Under the nose of a robot arm a greased nut turns at up to four turns a second, close to where people load parts. It needs a guard. Datum: shaft axis, and the arm's underside, with depths measured downward.

- Nut: fixed flange 72 mm in diameter, 6 deep, with screw heads down to 10 at radius 32; turning body 35 mm in diameter, down to 36.
- A stop washer 40 mm in diameter rises with the 20 mm shaft to a depth of 38, and must pass freely.
- Fixing: two M3 threads in the arm, 42 mm behind the axis and 18 mm to each side.
- The arm's rounded nose ends 44.6 mm from the axis, and the guard should not stick out beyond it in front.
- Only light knocks; dry workshop; grease drips.
- It comes off whenever the nut is greased.
- 1,200 a year.

I make it a cup, moulded in ABS, with walls of about 2 mm. It is 80 mm in diameter at the top, which clears the nut's flange by almost 2 mm and stays inside the nose. Lower down it needs to clear only the 35 mm body, so it steps in and ends as a cone at a depth of 42.

The hole in the bottom is 42 mm in diameter: 1 mm of air round the stop washer. With the shaft lowered, 11 mm stay open round it, which stops a hand but not a thin finger; that is the price of letting the washer pass. Such a finger meets the turning nut only 6 mm above the hole, and the rising washer can shear it against the hole's edge. To keep fingertips out, the gap would have to be about 4 mm, which no hole that passes this washer can give. The guard alone therefore does not make loading safe: before the robot is put to work, the loading place needs a light curtain that stops it before a hand can reach the nose. I ask this of the loading place's designer: a curtain that sees a 14 mm finger, wired to the robot's stop circuit, with fences that leave no way round it and a restart button outside. A hand comes at up to 2 m/s, so for every millisecond from the broken beam to the robot's standstill the curtain must stand 2 mm away from the nearest place that the robot can reach: 600 mm if it takes 0.3 s, and never less than 100 mm. An inward lip round the hole can catch some grease.

Between cup and nose edge only 4.6 mm remain in front, too little for a screw. Both ears therefore point backward, where the arm goes on. They are 2.5 mm thick, and two M3 screws let the guard come off quickly.

The side wall has 1.5° of draft and everything narrows downward, so a plain two-part mould does, parted at the rim and gated at its edge.

CAD program (FreeCAD, mm):

```python
"""Shaft guard."""

import FreeCAD as App
import Part
from FreeCAD import Vector

CLEAR = {3: 3.4, 4: 4.5, 5: 5.5, 6: 6.6, 8: 9}


def both_sides(*points):
    return [(x, side * y) for x, y in points for side in (1, -1)]


GUARD_SCREWS, GUARD_R, GUARD_H, GUARD_EAR = both_sides((-42, 18)), 40, 42, 2.5


def turned(section):
    points = [Vector(r, 0, z) for r, z in section]
    face = Part.Face(Part.makePolygon(points + points[:1]))
    return face.revolve(Vector(0, 0, 0), Vector(0, 0, 1), 360)


def slot(start, end, width):
    along = (end - start).normalize() * (width / 2)
    across = Vector(-along.y, along.x, 0)
    return Part.Face(Part.Wire([
        Part.LineSegment(start - across, end - across).toShape(),
        Part.Arc(end - across, end + along, end + across).toShape(),
        Part.LineSegment(end + across, start + across).toShape(),
        Part.Arc(start + across, start - along, start - across).toShape(),
    ]))


def guard_room():
    return turned([(0, -GUARD_H), (21, -GUARD_H), (21, 2 - GUARD_H), (23.8, 2 - GUARD_H), (28.4, 14.4 - GUARD_H), (GUARD_R - 2.6, 18.3 - GUARD_H), (GUARD_R - 2, 0), (0, 0)])


guard = turned([(0, -GUARD_H), (25, -GUARD_H), (30, 13 - GUARD_H), (GUARD_R - 0.65, 17 - GUARD_H), (GUARD_R, 0), (0, 0)])
for x, y in GUARD_SCREWS:
    ear = slot(Vector(x * 0.8, y * 0.8, 0), Vector(x, y, 0), 10).extrude(Vector(0, 0, -GUARD_EAR))
    hole = Part.makeCylinder(CLEAR[3] / 2, GUARD_EAR + 2, Vector(x, y, -GUARD_EAR - 1))
    guard = guard.fuse(ear.cut(hole))
guard = guard.removeSplitter().cut(guard_room()).removeSplitter()

result = guard
Part.show(result)
```
